A pair of lugs lets an actuator lift a floating brush deck, and let go of it. Take the lifted pin's axis as datum. The pin is 10 mm thick and 35 long, and lies across the robot. The stainless deck plate's underside is 8 mm above the axis, and each lug stands 12.5 mm off the centre line.

When scrubbing, the pin waits 5 mm lower, and the deck floats; a sill can lift it right off the pin. On return the deck may be tilted 5° about a pivot 77 mm above and 73 behind the axis, and the pin must still find its seat. The actuator can pull 750 N on the pair.

The floor is 58 mm below the axis, or 38 when the brushes are worn. Brush discs of 268 mm turn beside the lugs, centred 140.5 mm to each side and 73 behind. Everything is wet with detergent. Yearly need: 400.

A closed eye can't release the pin, so the lug is a fork, open below. It is laser cut from 4 mm stainless 304, which welds to the deck and stands the detergent.

The slot is 10.4 mm wide and ends in a round seat, where the pin lifts. It runs straight for 10 mm, then flares to 24 mm at the mouth. The mouth lies 97 mm below the pivot, so a deck tilted by 5° puts it about 97 × sin 5° = 8.5 mm off. That is less than its half width of 12 mm, so the pin's middle still enters, and its round side slides up the flare.

With 375 N on each lug, the pin bears with 375/(10 × 4) = 9.4 MPa. Only 2.8 mm of lug stands over the seat, but it is welded right against the deck plate, which backs it.

The fork ends 20 mm below the pin, so 18 mm stay free above the floor with worn brushes. At 32 mm wide it passes the turning discs by about 2.5 mm.

CAD program (build123d, mm):

```python
"""Deck lug. Hangs under the deck plate, between the brushes.

z counts from the floor, and -y points ahead: the lifted pin's axis lies at y = -135, z = 58.
"""

from build123d import *

LUG_T = 4
DECK_Z = 66
DECK_LIFT = 60
RETRACTED = 205
ACTUATOR_PIN = 10
EJECT = 12
ROD_OUT = (DECK_LIFT + EJECT, 20)
LIFT_PIN = (-135, 335)
FORK, FORK_MOUTH = (32, 20), 24  # the deck's lugs are forks, open below: it rises 50 off the rod's pin, and drops back on to it
DECK_PIN = (LIFT_PIN[0], LIFT_PIN[1] - RETRACTED - ROD_OUT[0])
SUB = Mode.SUBTRACT

(width, depth), throat, top = FORK, ACTUATOR_PIN / 2 + 0.2, DECK_Z - DECK_PIN[1]
with BuildPart() as lug:
    with BuildSketch(Plane.YZ):
        with Locations(DECK_PIN):
            Polygon((-width / 2, top), (-width / 2, -depth), (width / 2, -depth), (width / 2, top), align=None)
            Circle(throat, mode=SUB)
            half = [(throat, 0), (throat, -ACTUATOR_PIN), (FORK_MOUTH / 2, -depth)]
            Polygon(*half[::-1], *[(-y, z) for y, z in half], align=None, mode=SUB)
    extrude(amount=LUG_T)

result = lug.part
```
